- Covers the recovery tank of a floor scrubber and carries its navigation head. 200 a year; tooling money is short.
- Datum: the hinge axis. Heights count from the body's seat, which lies 76 mm below it.
- Hinge: screws with M10 threads enter from two body horns whose inner faces are 460 mm apart. The horns' front edges lean back, from 123 mm ahead of the axis at the seat to 33 mm ahead at their tips.
- Front rest: two 16 mm pegs, 838 mm ahead and 246 mm either side, hold the underside 3 mm above the seat.
- Head: four M6 screws on 90 × 60 mm, 485 and 575 mm ahead, in a flat surface at height 152.
- A 180 N gas spring (two M6, 28 mm apart fore and aft, 158 mm ahead, 30 mm left of the middle) pushes the underside up. A check strap (one M6, also 158 mm ahead, 50 mm right of the middle) pulls on it when the lid is open.
- An 8 mm cable leaves the head 515 mm ahead, on the middle line, and runs to the rear, out of sight.
- Opens by 70°. The console's front edge stands 52 mm behind the axis. The body is about 568 mm wide. Splashes, no vacuum.

A hollow shell nearly a metre long, with skins on both sides and 200 a year, points to rotational moulding. The mould is cheap, and a closed 6 mm HDPE shell is stiff without ribs. The mould parts on the middle plane.

The lid is a long dome, 566 mm wide, with a flat of about 450 × 220 mm on top for the head. At the rear it narrows to a tongue of 454 mm, which leaves 3 mm beside each horn. The underside rises towards the hinge, so the tail can swing down as the lid opens.

Heat-set M6 inserts go into blind pockets, moulded with the plastic closed round them. At the hinge I use M10 rivet nuts in drilled 13 mm holes, because they grip behind the wall.

Peg holes are drilled to 16.5 mm after moulding, when shrinkage is over. Two 18 mm holes let the cable run inside the hollow. Outer edges are rounded to 8 mm so that powder fills them.

CAD program (FreeCAD, mm):

```python
"""Lid. The origin lies on the body's seat, in the middle and 927 mm ahead of the hinge axis; x runs along the seat to the rear, and z up from it.

SEAM_X, SEAM_Z, HORN_FOOT_X, HORN_TOP and HINGE are places on the machine, whose origin is on the floor under the drive axle.
"""

import math
import FreeCAD as App
import Part
from FreeCAD import Vector

SIDES = (-1, 1)  # left, right


def polar(start, length, angle):
    return start[0] + length * math.cos(math.radians(angle)), start[1] + length * math.sin(math.radians(angle))


ROOT_R = 2.5
SEAM_X, SEAM_Z, SEAM_SLOPE = -452, 892, 3.6  # the lid's seat starts here and rises to the rear
HORN_FOOT_X = 350
HORN_TOP = (432, 1066)
WELL_HALF = 230
HINGE = (468, 1026)
CONES = [(88, side * 246) for side in SIDES]  # along the seam and across
CONE_D = 16
INSERTS, INSERT_ROOM = {6: (10, 13), 8: (12, 19)}, 1  # heat-set brass inserts by thread: diameter under the knurl, length; each goes into a closed boss, a little deeper than it is long
LID_WALL, LID_GAP, LID_EDGE = 6, 3, 8
LID_INNER_R, LID_BOSS_R = 2.2, 5.5  # inside, as the powder rounds its edge and the tips of its bosses
LID_TOP = 152
LID_ROWS = [(-20, -26, 283, 997), (0, -10, 283, 997), (24, 22, 282, 997), (49, 58, 279, 992), (73, 94, 272, 977), (97, 133, 259, 946), (117, 172, 240, 908),
            (133, 218, 210, 872), (144, 262, 174, 836), (150, 298, 138, 802), (LID_TOP, 322, 110, 775)]  # height, front, half width, rear
LID_PLAN = (150, 70, 3)  # length of the round nose and tail, and how full they are
TONGUE_HALF, TONGUE_R = WELL_HALF - 3, 30
HINGE_NUT = (13, 19, 1.5, 19)  # rivet nut in each side of the tongue: body, flange, the flange's thickness, length
HEAD_SCREWS = [(x, side * 30) for x in (352, 442) for side in SIDES]
HEAD_LEAD_X, LID_LEAD_Y, LEAD_HOLE = 412, -70, 18  # where the head's cable enters and leaves the lid
STAY_Y = -30
STAY_X = 769
STRAP_Y = 50
FORK_HOLES = 28


def facing(point, way):
    """The place at point whose z axis points that way."""
    return App.Placement(point, App.Rotation(Vector(0, 0, 1), way))


def flank(spot, y):
    """The place at (x, z) and y whose z axis points out to that side."""
    return facing(Vector(spot[0], y, spot[1]), Vector(0, math.copysign(1, y), 0))


def outline(corners):
    """A face through corners (x, y) or (x, y, radius)."""
    bends = []
    for a, b, c in zip(corners[-1:] + corners[:-1], corners, corners[1:] + corners[:1]):
        p = Vector(*b[:2])
        u, v = (p - Vector(*a[:2])).normalize(), (Vector(*c[:2]) - p).normalize()
        r = b[2] if len(b) > 2 else 0
        half_turn = u.getAngle(v) / 2
        reach = r * math.tan(half_turn)
        middle = p + (v - u).normalize() * (r / math.cos(half_turn) - r)
        bends.append((p - u * reach, middle, p + v * reach))
    edges = []
    for before, (start, middle, end) in zip(bends[-1:] + bends[:-1], bends):
        edges.append(Part.makeLine(before[2], start))
        if start != end:
            edges.append(Part.Arc(start, middle, end).toShape())
    return Part.Face(Part.Wire(edges))


def inset(corners, wall):
    """The corners (x, y, radius) of an anticlockwise outline, moved in by wall."""
    moved = []
    for a, b, c in zip(corners[-1:] + corners[:-1], corners, corners[1:] + corners[:1]):
        u, v = (Vector(*b[:2]) - Vector(*a[:2])).normalize(), (Vector(*c[:2]) - Vector(*b[:2])).normalize()
        p = Vector(*b[:2]) + Vector(-u.y - v.y, u.x + v.x, 0) * (wall / (1 + u.dot(v)))
        moved.append((p.x, p.y, *(r - wall * math.copysign(1, u.cross(v).z) for r in b[2:])))
    return moved


def prism(corners, frame, reach):
    """The outline on the frame's xy plane, extruded by reach to each side."""
    face = outline(corners)
    face.translate(Vector(0, 0, -reach))
    return face.extrude(Vector(0, 0, 2 * reach)).transformed(frame.toMatrix())


def skin(rows, wall):
    """A smooth solid through rows of points that run round it clockwise, from the bottom up; with wall, the room inside it."""
    wires = []
    for k, row in enumerate(rows):
        below, above = rows[max(k - 1, 0)], rows[min(k + 1, len(rows) - 1)]
        points = [p + (row[(i + 1) % len(row)] - row[i - 1]).cross(above[i] - below[i]).normalize() * wall for i, p in enumerate(row)]
        if k in (0, len(rows) - 1):
            points = [Vector(p.x, p.y, row[0].z - (wall if k else 0)) for p in points]
        curve = Part.BSplineCurve()
        curve.interpolate(Points=points, PeriodicFlag=True, Parameters=[float(i) for i in range(len(points) + 1)])
        wires.append(Part.Wire([curve.toShape()]))
    return Part.makeLoft(wires, True, False, False, 8)


def contours(table, nose, tail, full):
    """Rows for skin(): level outlines with a round nose and tail, from (height, front, half width, rear)."""
    quarter = []
    for turn in range(0, 90, 10):
        c, s = polar((0, 0), 1, turn)
        reach = (c ** full + s ** full) ** (-1 / full)
        quarter.append((c * reach, s * reach))
    rows = []
    for height, front, half_width, rear in table:
        start, end = front + nose, rear - tail
        half = [(start - nose * c, half_width * s) for c, s in quarter]
        half += [(start + (end - start) * (1 - math.cos(math.pi * k / 12)) / 2, half_width) for k in (0, *range(2, 11), 12)]
        half += [(end + tail * c, half_width * s) for c, s in quarter[::-1]]
        rows.append([Vector(x, y, height) for x, y in half] + [Vector(x, -y, height) for x, y in half[-2:0:-1]])
    return rows


def knitted(outer, inner, place, d, wall):
    """A hollow moulding, knitted from its outer skin, its inner skin and the bore of a first hole through a flat wall."""
    bore = Part.makeCylinder(d / 2, wall, Vector(0, 0, -wall)).transformed(place.toMatrix())
    faces = [f for f in bore.Faces if isinstance(f.Surface, Part.Cylinder)]
    for form, z in ((outer, 0), (inner, -wall)):
        mouth = Part.Face(Part.Wire([Part.makeCircle(d / 2, Vector(0, 0, z))])).transformed(place.toMatrix())
        centre = Part.Vertex(mouth.CenterOfMass)
        flat = min((f for f in form.Faces if isinstance(f.Surface, Part.Plane)), key=lambda f: f.distToShape(centre)[0])
        faces += [f for f in form.Faces if not f.isSame(flat)] + flat.cut(mouth).Faces
    shell = Part.makeCompound(faces)
    shell.sewShape()
    return Part.makeSolid(shell.Shells[0])


def sharp_edges(part, least=20, most=180):
    """The edges where the surface turns by so many degrees."""
    sharp = []
    for edge in part.Edges:
        pair = part.ancestorsOfType(edge, Part.Face)
        if len(pair) == 2:
            middle = edge.valueAt(edge.getParameterByLength(edge.Length / 2))
            a, b = (face.normalAt(*face.Surface.parameter(middle)) for face in pair)
            if least < math.degrees(a.getAngle(b)) <= most:
                sharp.append(edge)
    return sharp


def seam_z(x):
    return SEAM_Z + (x - SEAM_X) * math.tan(math.radians(SEAM_SLOPE))


def within(frame, x, z):
    """Where (x, z) of the machine lies in a frame that is tipped about y."""
    p = frame.inverse().multVec(Vector(x, 0, z))
    return p.x, p.z


UPRIGHT = App.Rotation()
FLIP = App.Rotation(Vector(1, 0, 0), 180)
SEAM = App.Placement(Vector(SEAM_X, 0, SEAM_Z), App.Rotation(Vector(0, 1, 0), -SEAM_SLOPE))
HORN_FOOT, HORN_TIP, LID_AXIS = within(SEAM, HORN_FOOT_X - 5, seam_z(HORN_FOOT_X)), within(SEAM, HORN_TOP[0] - 5, HORN_TOP[1]), within(SEAM, *HINGE)
CHIN = [(HORN_FOOT[0] + 25, LID_GAP), (LID_AXIS[0] + TONGUE_R, LID_AXIS[1] - TONGUE_R - 10)]  # the lid's underside rises to the hinge
LID_INSERTS = [App.Placement(Vector(x, y, LID_TOP), UPRIGHT) for x, y in HEAD_SCREWS]
LID_INSERTS += [App.Placement(Vector(STAY_X + side * FORK_HOLES / 2, STAY_Y, LID_GAP), FLIP) for side in SIDES]
LID_INSERTS += [App.Placement(Vector(STAY_X, STRAP_Y, LID_GAP), FLIP)]
LID_PIVOTS = [flank(LID_AXIS, side * TONGUE_HALF) for side in SIDES]
LID_EXIT = facing(Vector((CHIN[0][0] + CHIN[1][0]) / 2, LID_LEAD_Y, (CHIN[0][1] + CHIN[1][1]) / 2),
                  Vector(CHIN[1][1] - CHIN[0][1], 0, CHIN[0][0] - CHIN[1][0]))
LID_HOLES = [(App.Placement(Vector(HEAD_LEAD_X, 0, LID_TOP), UPRIGHT), LEAD_HOLE, 12), (LID_EXIT, LEAD_HOLE, 16),
             *[(App.Placement(Vector(x, y, LID_GAP), FLIP), CONE_D + 0.5, 8) for x, y in CONES],
             *[(place, HINGE_NUT[0], 8) for place in LID_PIVOTS]]


def drills(holes):
    """The room that each hole takes, from a little above its face."""
    return [Part.makeCylinder(d / 2, depth + 4, Vector(0, 0, -depth)).transformed(place.toMatrix()) for place, d, depth in holes]


def insert_seats(places, thread, wall, tip=None):
    """The blind pocket that a loose pin in the mould leaves for each insert; with wall, the closed boss that the plastic forms over it."""
    d, length = INSERTS[thread]
    depth = length + INSERT_ROOM + wall
    seat = Part.makeCylinder(d / 2 + wall, depth + 2, Vector(0, 0, -depth))
    if wall:
        seat = seat.makeFillet(tip or wall, [e for e in seat.Edges if isinstance(e.Curve, Part.Circle) and e.CenterOfMass.z < 0])
    return [seat.transformed(place.toMatrix()) for place in places]


def lid_form(wall=0):
    """The lid in the frame of the seam; with wall, the hollow in it."""
    lean = (HORN_TIP[0] - HORN_FOOT[0]) / (HORN_TIP[1] - HORN_FOOT[1])
    side_view = App.Placement(Vector(0, 0, 0), App.Rotation(Vector(1, 0, 0), 90))
    profile = inset([(-60, LID_GAP), (*CHIN[0], 20), (*CHIN[1], 24), (CHIN[1][0], 220), (-60, 220)], wall)
    form = skin(contours(LID_ROWS, *LID_PLAN), wall).common(prism(profile, side_view, 320))

    tipped = App.Placement(Vector(HORN_FOOT[0], 0, 0), App.Rotation(Vector(0, 1, 0), math.degrees(math.atan(lean))))
    right = inset([(0, TONGUE_HALF, 8), (300, TONGUE_HALF), (300, 340), (0, 340)], -wall)  # the body's horns stand here
    left = [(x, -y, *r) for x, y, *r in reversed(right)]
    form = form.cut([prism(horn, tipped, 300) for horn in (left, right)]).Solids[0]

    form = form.makeFillet(LID_INNER_R if wall else LID_EDGE, sharp_edges(form))
    form = form.cut(insert_seats(LID_INSERTS, 6, wall, LID_BOSS_R)).Solids[0]
    if wall:
        form = form.makeFillet(ROOT_R, sharp_edges(form))
    return form


lid = knitted(lid_form(), lid_form(LID_WALL), *LID_HOLES[0][:2], LID_WALL)
lid = lid.cut(drills(LID_HOLES[1:]))

result = lid
Part.show(result)
```
